Handrail posts stand on the 5 mm steel deck of two operator platforms. We want a base that suits both posts in use: square tubes of 40 mm with 6 mm outer corners, and of 30 mm. The 40 mm posts stand flush with the deck's edges, so nothing may stick out beyond them.

The rail's middle is 995 mm above the deck. The 30 mm posts stand 940 mm apart; the 40 mm ones, at corners and rail ends, carry less rail. Allow for people leaning on the rail with 300 N per metre. Water from washing down must not get into the tubes from below. The joints are permanent. 14 in each line make 280 a year.

A base that is centred under either tube and stays inside the deck's edge can only be as large as the bigger post. I laser-cut a 40 x 40 mm square from 5 mm S235, as thick as the deck, with 6 mm corner radii to match the 40 mm tube. It closes the tube's end, if the weld runs all round. But the 40 mm tube covers the shoe right to its edges, which leaves no ledge for a fillet weld. I therefore ask the designer of the 40 mm posts to bevel their feet 2 mm at 45 degrees all round, so that the weld fills the bevel and stays flush with the deck's edge. A bevel on the shoe's upper edge instead would leave the 30 mm post a ledge of only 3 mm, and its weld needs 4.2 mm. Under both tubes the shoe itself also ends flush with the deck's edge, so its weld to the deck has no ledge there either. The shoe's lower edge is therefore ground to the same 2 mm bevel. It runs all round, so any side can lie at the deck's edge, but the bevelled face must lie on the deck.

One post takes 300 x 0.94 = 282 N at 995 mm, or 281 Nm at its foot. Welded straight to the deck, a 30 mm post would pull on its weld with 281 / 0.030 = 9.4 kN. On the 40 mm shoe the deck's weld takes 7.0 kN. The post's own weld to the shoe still takes the 9.4 kN. A fillet with a 3 mm throat, for which the shoe's 5 mm ledge has room, then carries 9400 / (30 x 3) = 104 MPa, or 157 MPa with a factor of 1.5 on the load. S235 allows about 208 MPa, so it holds. The welds in the 2 mm bevels are 40 mm long and carry at most 7000 / (40 x 2) = 88 MPa, or 131 MPa with the same factor, so they hold too.

There are no holes, since the posts are welded on. The pieces are small enough to be cut from the scrap of larger plates.

The model, in OpenSCAD:

```openscad
// Handrail shoe.
// Its bevelled face lies on the deck. The 40 mm posts need the same bevel at their feet.

$fn = 96;

SQ40 = 40;
WALL = 3;
CAP_T = 5;
SHOE_BEVEL = 2;  // at 45 degrees, for a weld that stays flush with the deck's edge
corner = 2 * WALL;

module bevelled_corner() {
    cylinder(h = SHOE_BEVEL, r1 = corner - SHOE_BEVEL, r2 = corner);
    translate([0, 0, SHOE_BEVEL])
        cylinder(h = CAP_T - SHOE_BEVEL, r = corner);
}

module handrail_shoe() {
    at = SQ40 / 2 - corner;
    hull()
        for (x = [-at, at], y = [-at, at])
            translate([x, y, 0])
                bevelled_corner();
}

handrail_shoe();
```
